Side brushes sweep dirt from corners toward a cleaning robot's mouth. This part joins three bristle tufts to the brush's rigid stem. Sizes are from the brush's axis and the floor (z 0).

- Stem: a foot 16 mm across from z 4.9 to 6.3, with three 2 mm holes at radius 6.1; above it a boss 8.4 mm across up to z 9.4. The stem is hollow from below, 3.2 mm wide.
- Tufts: fused nylon roots, 3.5 mm wide and 2.5 high, every 120 degrees. They start at radius 14, end at radius 23.4 and dip outward by 9 degrees, on a line through z 7.2 at radius 13.5. Beyond radius 23.4 the bristles, 0.2 mm thick, are free; their tips run at radius 76.
- The robot's underside is at z 10; nothing may rub on it or on the floor.
- Peak torque 0.04 N m, possibly all on one tuft that snags.
- Hair, grit and damp; 200,000 a year.

A snagged tuft should give way and spring back; its bristles do that. The hub is soft TPU, which takes knocks from coarse grit without cracking or marking the floor, injection-moulded over the stem's foot and the tufts in one shot.

- Grip on the stem: TPU lies above and below the foot and runs through its three holes, so torque does not rely on adhesion alone.
- Grip on the tufts: three roots, 5.4 x 4.2 mm, reach out to radius 22 and enclose 8 mm of each tuft, with walls of 0.8 to 0.9 mm.
- Snag: 0.04 N m at radius 76 is 0.53 N. At radius 14 this bends the root with 0.53 x 62 = 33 N mm, about 2 MPa, which TPU bears. But the root hardly flexes: the tuft's stiff nylon fills it from radius 14, only 0.5 mm outside the dome. What gives way is the free bristles, 52.6 mm long. Even 280 of them, enough to fill the tuft's whole section, bend 30 mm aside under 280 x 3EI/L³ x 30 = 280 x 3 x 2000 x 0.0000785 / 52.6³ x 30 = 0.03 N, far less than 0.53 N, and spring back.
- Outline: a dome 27 mm across whose lowest point is 2.3 mm above the floor, so it slides over grit. The highest points, where the roots begin, are at z 9.5, 0.5 mm under the robot.

The middle stays open below the stem's hollow.

CAD program (CadQuery, mm):

```python
"""Brush hub. Soft domed hub with three elastic roots, moulded over the stem's foot and the tufts."""

import math
import cadquery as cq

DRAFT = 0.6
HUB_R, HUB_Z0, HUB_Z1, HUB_Z2, ROOT_R, ROOT_W, ROOT_H = 13.5, 2.3, 7.2, 9.4, 22, 5.4, 4.2
TUFT_R0 = 14
TUFT_DIP = 9
STRAND_PITCH = 0.88
STEM = 4.6
STEM_DISC_R, STEM_DISC_Z0, STEM_DISC_Z1, STEM_BOSS_R = 8, 4.9, 6.3, 4.2  # the stem's foot inside the hub


def tan(degrees):
    return math.tan(math.radians(degrees))


def on_arm(body, angle):
    """Places a feature built along x on the dipped arm at an angle."""
    return (
        body.rotate((0, 0, 0), (0, 1, 0), TUFT_DIP)
        .translate((HUB_R, 0, HUB_Z1))
        .rotate((0, 0, 0), (0, 0, 1), angle)
    )


ARMS = (0, 120, 240)
TUFT_ROOT = 4 * STRAND_PITCH, 3 * STRAND_PITCH - 0.1


def make_stem_foot():
    """The pierced foot of the stem, with its drafted boss."""
    boss_root = STEM_BOSS_R + (HUB_Z2 - STEM_DISC_Z1) * tan(DRAFT)
    foot = (
        cq.Workplane("XZ")
        .polyline([
            (0, STEM_DISC_Z0),
            (STEM_DISC_R, STEM_DISC_Z0),
            (STEM_DISC_R, STEM_DISC_Z1),
            (boss_root, STEM_DISC_Z1),
            (STEM_BOSS_R, HUB_Z2),
            (0, HUB_Z2),
        ])
        .close()
        .revolve(360, (0, 0, 0), (0, 1, 0))
    )
    holes = (
        cq.Workplane("XY", origin=(0, 0, STEM_DISC_Z0))
        .polarArray((STEM_DISC_R + STEM_BOSS_R) / 2, 60, 360, 3)
        .circle(1)
        .extrude(STEM_DISC_Z1 - STEM_DISC_Z0)
    )
    return foot.cut(holes)


# the dome's arc leaves the stem horizontally
chord_angle = math.atan2(HUB_Z1 - HUB_Z0, HUB_R - STEM / 2)
dome_r = (HUB_R - STEM / 2) / math.sin(2 * chord_angle)
dome_mid = (
    STEM / 2 + dome_r * math.sin(chord_angle),
    HUB_Z0 + dome_r * (1 - math.cos(chord_angle)),
)

hub = (
    cq.Workplane("XZ")
    .moveTo(STEM / 2, HUB_Z0)
    .threePointArc(dome_mid, (HUB_R, HUB_Z1))
    .lineTo(HUB_R - 0.1, HUB_Z2)
    .lineTo(HUB_R - 2.5, HUB_Z2)
    .lineTo(HUB_R - 3, HUB_Z1 + 0.5)
    .lineTo(STEM / 2 - 0.2, HUB_Z1 + 0.5)
    .close()
    .revolve(360, (0, 0, 0), (0, 1, 0))
    .cut(make_stem_foot())
)

root = (
    cq.Workplane("YZ", origin=(-1.4, 0, 0))
    .rect(ROOT_W, ROOT_H)
    .extrude(ROOT_R - HUB_R + 1.4)
    .edges("|X")
    .fillet(1)
)
tuft = (
    cq.Workplane("YZ", origin=(TUFT_R0 - HUB_R, 0, 0))
    .rect(*TUFT_ROOT)
    .extrude(ROOT_R - (TUFT_R0 - HUB_R))
)
for angle in ARMS:
    hub = hub.union(on_arm(root, angle))
for angle in ARMS:
    hub = hub.cut(on_arm(tuft, angle))

result = hub
```
